Each arm of a coaxial drone ends in two motors, one above and one below. Two identical pieces of this part grip the tube between them and hold one motor each. Datum: the arm's axis and the part's middle.

- Tube: 80 outside, lined. A 4 mm dowel stands out of it to radius 43.5, 40 from the middle.
- Both motors lean 5 degrees to the same side, about the arm's axis.
- The motor sits on a channel-shaped plate, 90 long, which slides on along the arm. Its floor lies 96 from the axis and its slot is 64.06 wide; its hooks reach in to 29.5 from the centre, between 80 and 84.6. It is held by M4 screws at ±28 along and 90.5 out.
- Two 9 mm cables and one of 4 mm pass lengthwise, 64 from the axis.
- An end cover is held by two M4 screws, one in each piece, 47 to either side and 7.25 above or below the axis.
- 575 N of thrust, pulling or pushing, and 40 N m.
- 480 a year.

Everything this part does, gripping, leaning, guiding a plate and passing cables, has the same section along its length. So I extrude it in 6061-T6 and saw it at 90 mm. The year's 480 pieces are only 43 m of profile, but they save milling a deep hollow each time.

The section is half a ring, 4 mm thick, with ears for the clamp screws, under a hollow pylon with 4 mm walls. The cables run through the hollow. The 5-degree lean is in the profile, so it costs nothing. Turned over, the same piece leans to the same side below the arm.

Grooves 3 mm deep, from 79 to 85, take the plate's hooks. An extruded flank is too rough a guide, so the rail carries 0.6 of stock each side and is milled to 64.

Each half has two clearance holes and two M5 threads, and 4.2 dowel holes at both ends. That lets two like pieces meet. A 1 mm gap between them leaves room to clamp.

The model, in CadQuery:

```python
"""Tip bracket. Two like halves clamp the tube; each has two through holes and two threads."""

import cadquery as cq

CANT = 5  # both motors of an arm lean to the same side, so that their thrust helps the yaw torque
CLEAR = {3: 3.4, 4: 4.5, 5: 5.5, 6: 6.6}  # clearance holes
PITCH = {3: 0.5, 4: 0.7, 5: 0.8, 6: 1, 8: 1.25}
GLUE = 0.2
DOWEL_D = 4
BLIND_M4 = (9, 12)  # depth of thread and of drill
TUBE_D = 80
BRACKET_L, BRACKET_RING, BRACKET_GAP, EAR_W, EAR_H = 90, 44, 1, 53, 14
CLAMP_SCREW, TIP_DOWEL = (24, 47), 40
PYLON_W, PYLON_H, PYLON_WALL, PYLON_WEB, PYLON_HEAD = 64, 96, 4, 4, (14, 75)  # the thickness of the head's sides, and the height of its foot
RAIL_Z = (79, 85)
RAIL_DEEP = 3
RAIL_STOCK = 0.6
RAIL_SCREW_X = 28
RAIL_SCREW_Z = 90.5


def facing(point, way):
    return cq.Plane(origin=point, xDir=(0, 0, 1), normal=way).location


COVER_SCREWS = [(way * CLAMP_SCREW[1], way * (EAR_H + BRACKET_GAP / 2) / 2) for way in (1, -1)]


def turned(outline):
    """A piece turned about z from its (radius, z) outline."""
    return cq.Workplane("XZ").polyline(outline).close().revolve(360, (0, 0, 0), (0, 1, 0))


def blind_thread(d, length, depth):
    """What a tap and its drill take out below z = 0."""
    core = (d - PITCH[d]) / 2
    return turned([(0, 0), (d / 2, 0), (d / 2, -length), (core, -length), (core, -depth), (0, -depth)])


def profile():
    """The workplane at the low end of the bracket, across the tube."""
    return cq.Workplane("YZ", origin=(-BRACKET_L / 2, 0, 0))


def symmetric(half):
    """A prism along the tube from the right half of its outline."""
    return profile().polyline(half + [(-x, y) for x, y in half[::-1]]).close().extrude(BRACKET_L)


def leaned(piece):
    return piece.rotate((0, 0, 0), (1, 0, 0), -CANT)


def bracket_body():
    """Half a clamp ring with its ears, under a hollow pylon that leans by CANT and ends in a stepped rail."""
    head, foot = PYLON_HEAD
    side = PYLON_W / 2
    inside = side - PYLON_WALL
    clamp = profile().circle(BRACKET_RING).extrude(BRACKET_L)
    pylon = symmetric([
        (side, 0),
        (side, RAIL_Z[0]),
        (side - RAIL_DEEP, RAIL_Z[0]),
        (side - RAIL_DEEP, RAIL_Z[1]),
        (side + RAIL_STOCK, RAIL_Z[1]),
        (side + RAIL_STOCK, PYLON_H),
    ])
    window = (
        symmetric([(inside, 0), (inside, foot - 8), (side - head, foot), (side - head, PYLON_H - PYLON_WEB)])
        .cut(clamp)
        .edges("|X")
        .fillet(2)
    )
    below = (
        cq.Workplane("XY", origin=(0, 0, BRACKET_GAP / 2 - 2 * BRACKET_RING))
        .box(BRACKET_L, 3 * EAR_W, 2 * BRACKET_RING, centered=(True, True, False))
    )
    return (
        leaned(pylon)
        .union(clamp)
        .union(cq.Workplane("XY").box(BRACKET_L, 2 * EAR_W, 2 * EAR_H))
        .cut(profile().circle(TUBE_D / 2).extrude(BRACKET_L))
        .cut(below)
        .edges("|X")
        .fillet(0.5)
        .cut(leaned(window))
    )


def rail_screws(width):
    """Two on each side of an upright pylon, facing outward."""
    return [facing((x, way * width / 2, RAIL_SCREW_Z), (0, way, 0)) for way in (1, -1) for x in (-RAIL_SCREW_X, RAIL_SCREW_X)]


CLAMP_THREADS, CLAMP_HOLES = ([(side * CLAMP_SCREW[0], way * CLAMP_SCREW[1]) for way in (-1, 1)] for side in (-1, 1))
LEAN = cq.Location((0, 0, 0), (1, 0, 0), -CANT)
BRACKET_THREADS = ([facing((way * BRACKET_L / 2, way * CLAMP_SCREW[1], COVER_SCREWS[0][1]), (way, 0, 0)) for way in (1, -1)]
                   + [LEAN * place for place in rail_screws(PYLON_W)])

bracket = bracket_body()
for way in (1, -1):
    stock = (
        cq.Workplane("XY", origin=(0, way * (PYLON_W / 2 + RAIL_STOCK), RAIL_Z[1] - 1))
        .box(BRACKET_L, 2 * RAIL_STOCK, PYLON_H, centered=(True, True, False))
    )
    bracket = bracket.cut(leaned(stock))

bracket = (
    bracket
    .cut(cq.Workplane("XY").pushPoints(CLAMP_HOLES).circle(CLEAR[5] / 2).extrude(EAR_H))
    .cut(cq.Workplane("XY").pushPoints(CLAMP_THREADS).circle(5 / 2).extrude(EAR_H))
    .cut(
        cq.Workplane("XY")
        .pushPoints([(TIP_DOWEL, 0), (-TIP_DOWEL, 0)])
        .circle((DOWEL_D + GLUE) / 2)
        .extrude(BRACKET_RING + 2)
    )
)

thread = blind_thread(4, *BLIND_M4).val()
for place in BRACKET_THREADS:
    bracket = bracket.cut(cq.Workplane(obj=thread.moved(place)))

result = bracket
```
